Please design the hook that keeps an oven door shut during cleaning. A geared motor turns it through 90 degrees on a vertical shaft, which is the datum. The shaft is 7 mm in diameter, with a flat that leaves 5.5 mm; the flatted length is 3 mm, with a screw and washer below.

The oven's front frame is a 1.5 mm sheet whose rear face is 32.5 mm in front of the shaft. It has a slot 7 mm high, from 4 to 56 mm to the right of the shaft. The door's strike has a slot of the same height, from 1 to 47 mm to the right, and its far face is 47 mm in front of the shaft. Unlocked, the hook must lie wholly behind the frame.

A person may pull the locked door with 212 N at the hook. This pull must not turn the motor back. The frame should stop the hook at both ends if the motor overruns. 3,000 a year.

The pull must not turn the shaft, so the barb's bearing face lies across the line through the shaft's centre, 48 mm out. That leaves 1 mm behind the strike. The shank runs beside this line, 4 to 16 mm off it, so that it passes through the slots while the barb reaches back behind the strike's edge.

The hook is laser cut from 3 mm S355 plate, the length of the shaft's flat, then tumbled and zinc plated. Corners have 2 mm radii. The 12 mm shank is loaded about 12 mm off its centre: 212 × 12 / 72 mm³ plus 6 MPa of tension gives about 41 MPa.

Locked, the shank's side meets the end of the frame's slot. Drawn back, a lug on the other side of the hub meets the frame's rear face. The bore has a matching flat with 0.2 mm of play.

The part in CadQuery (millimetres):

```python
"""Latch hook."""

import cadquery as cq

SHEET = 1
STOUT = 1.5
HEAVY = 2
PLATE = 3
LINER_Y = -10
DOOR_IN = LINER_Y - SHEET
LATCH_Y = 34
SHANK = 4


def flatted(d, flat, length):
    """A shaft with one flat."""
    beyond = (
        cq.Workplane("XY", origin=(0, flat - d / 2, 0))
        .box(2 * d, d, length, centered=(True, False, False))
    )
    return cq.Workplane("XY").circle(d / 2).extrude(length).cut(beyond)


stop = STOUT - LATCH_Y  # the lug meets the frame when the hook is drawn back
barb = LATCH_Y - DOOR_IN + HEAVY + 1
hook = (
    cq.Workplane("XY")
    .polyline([(-10, 9), (4, 16), (barb + 12, 16), (barb + 12, -12), (barb + 3, -12), (barb, -5), (barb, SHANK), (22, SHANK), (10, -9),
               (-16, -20), (-16, stop), (-28, stop), (-28, -12)])
    .close()
    .extrude(PLATE)
    .edges("|Z")
    .fillet(2)
    .cut(flatted(7.2, 5.7, PLATE))
)

result = hook
```
